This part joins two folding blades to the rotor shaft of a toy quadcopter. Heights count from the top face of the shaft's upper bearing, whose turning inner ring is 3.1 mm across. The 2 mm shaft ends at 4.4 mm; from 1.1 mm up it has a flat 0.7 mm from its axis, and a 1.3 mm hole crosses it at 2.5 mm, square to the flat. Each blade has an eye 6.6 mm across and 1.7 mm thick with a 3.24 mm bore, and must swing freely 4.5 mm from the shaft's axis, up to 95 degrees back. A cap closes over the eyes. At 7,000 rpm each blade pulls outward with about 9 N; torque peaks at 8 mN·m and lift at 0.52 N. A parent may remove the rotor with a screwdriver. 400,000 are needed a year.

Torque and lift are separate jobs here. A D-shaped bore, 0.03 mm clear of the shaft, takes the torque on the flat. A 1.2 mm cross screw through the shaft's hole takes the lift and undoes from the side. The bore's floor rests on the shaft's end, so the holes line up by themselves. A lug on the far side gives the screw's point more thread.

The hub is moulded in ABS, with two side cores for the cross hole. Its plate is 14.4 x 8.4 mm and 1.2 mm thick, and carries two 3 mm pins, 2 mm high, which leave the eyes 0.3 mm of play. Each pin is cored 1.1 mm for a cap screw; the blade's pull shears it at only 9 / 6.1 = 1.5 MPa. Two smaller pins stop a blade that folds back.

Below, a nose 2.9 mm across ends 0.2 mm above the bearing, so it can touch only the ring that turns with it.

The part in CadQuery (millimetres):

```python
"""Propeller hub. Heights here count from 8.5 mm below the top face of the shaft's upper bearing, which lies at POD_TOP."""

from math import radians, tan
import cadquery as cq

DRAFT = 0.7  # on ribs and bosses
PLAY = 0.1
POD_TOP = 8.5
SMALL_SCREW = dict(d=1.4, length=4, head=2.7, high=1.15, pilot=1.1, clear=1.7, boss=3)
CROSS_SCREW = dict(d=1.2, length=6, head=2.3, high=1, pilot=0.95, clear=1.3, boss=3)
NOSE_D, END_PLAY = 2.9, 0.2  # shoulders that touch a bearing's inner ring only
SHAFT_D = 2
SHAFT_TOP = 12.9
CROSS_Z, CROSS_SEAT, FLAT_AT, FLAT_FOOT = 11, 1.9, 0.7, 9.6  # the flat drives the hub and lines up the cross holes
CAP_D = 15
PIN_AT = 4.5
STEM_D, HUB_Z, HUB_PLATE, PIN_D = 5.6, 13.1, 1.2, 3
EYE_H = 1.7
BLADE_Z = HUB_Z + HUB_PLATE
CAP_Z = BLADE_Z + EYE_H + 0.3
FOLD_STOP_AT = 3.1


def lean(height, angle=DRAFT):
    return abs(height) * tan(radians(angle))


def hub_bore():
    """D-shaped, with a lead-in; its floor rests on the shaft's end, which sets the cross holes level."""
    nose, play = POD_TOP + END_PLAY, 0.03
    r = SHAFT_D / 2 + play
    bore = (
        cq.Workplane("XZ")
        .polyline([(0, nose), (r + lean(0.3, 20), nose), (r, nose + 0.3), (r, SHAFT_TOP), (0, SHAFT_TOP)])
        .close()
        .revolve(360, (0, 0), (0, 1))
    )
    flat = cq.Workplane(origin=(-SHAFT_D, -SHAFT_D, FLAT_FOOT + 0.3)).box(
        2 * SHAFT_D, SHAFT_D - FLAT_AT - play, SHAFT_TOP - FLAT_FOOT - 0.3, centered=False
    )
    return bore.cut(flat)


def cross_holes():
    """The cross screw goes in from -y, and cuts its thread in both walls."""
    length = CROSS_SCREW["length"]
    place = cq.Workplane("XZ", origin=(0, 0, CROSS_Z))
    head = place.workplane(offset=CROSS_SEAT).circle((CROSS_SCREW["head"] + 0.3) / 2).extrude(length - CROSS_SEAT)
    return head.union(place.circle(CROSS_SCREW["pilot"] / 2).extrude(length, both=True))


nose, far = POD_TOP + END_PLAY, CROSS_SCREW["length"] - CROSS_SEAT + PLAY
pins = [(-PIN_AT, 0), (PIN_AT, 0)]

plate = (
    cq.Workplane(origin=(0, 0, HUB_Z))
    .circle(CAP_D / 2 - 0.3)
    .extrude(HUB_PLATE)
    .intersect(cq.Workplane(origin=(0, 0, HUB_Z)).rect(CAP_D, 2 * far).extrude(HUB_PLATE))
)

stem = (
    cq.Workplane("XZ")
    .polyline([
        (0, nose),
        (NOSE_D / 2, nose),
        (NOSE_D / 2, nose + 0.5),
        (STEM_D / 2, nose + 0.5),
        (STEM_D / 2 + lean(HUB_Z - nose - 0.5), HUB_Z),
        (0, HUB_Z),
    ])
    .close()
    .revolve(360, (0, 0), (0, 1))
)

# a lug for the cross screw's point
boss_r = CROSS_SCREW["boss"] / 2
lug = (
    cq.Workplane("XZ")
    .moveTo(-boss_r, HUB_Z)
    .lineTo(-boss_r, CROSS_Z)
    .threePointArc((0, CROSS_Z - boss_r), (boss_r, CROSS_Z))
    .lineTo(boss_r, HUB_Z)
    .close()
    .extrude(-far)
)

# a blade that folds back stops at these
fold_stops = (
    cq.Workplane(origin=(0, 0, BLADE_Z))
    .pushPoints([(0, -FOLD_STOP_AT), (0, FOLD_STOP_AT)])
    .circle(1.8 / 2)
    .extrude(CAP_Z - 0.2 - BLADE_Z)
)

blade_pins = cq.Workplane(origin=(0, 0, BLADE_Z)).pushPoints(pins).circle(PIN_D / 2).extrude(CAP_Z - BLADE_Z)
pilots = cq.Workplane(origin=(0, 0, HUB_Z)).pushPoints(pins).circle(SMALL_SCREW["pilot"] / 2).extrude(CAP_Z - HUB_Z)

result = (
    plate.union(stem)
    .union(lug)
    .union(fold_stops)
    .union(blade_pins)
    .cut(pilots)
    .cut(hub_bore())
    .cut(cross_holes())
)
```
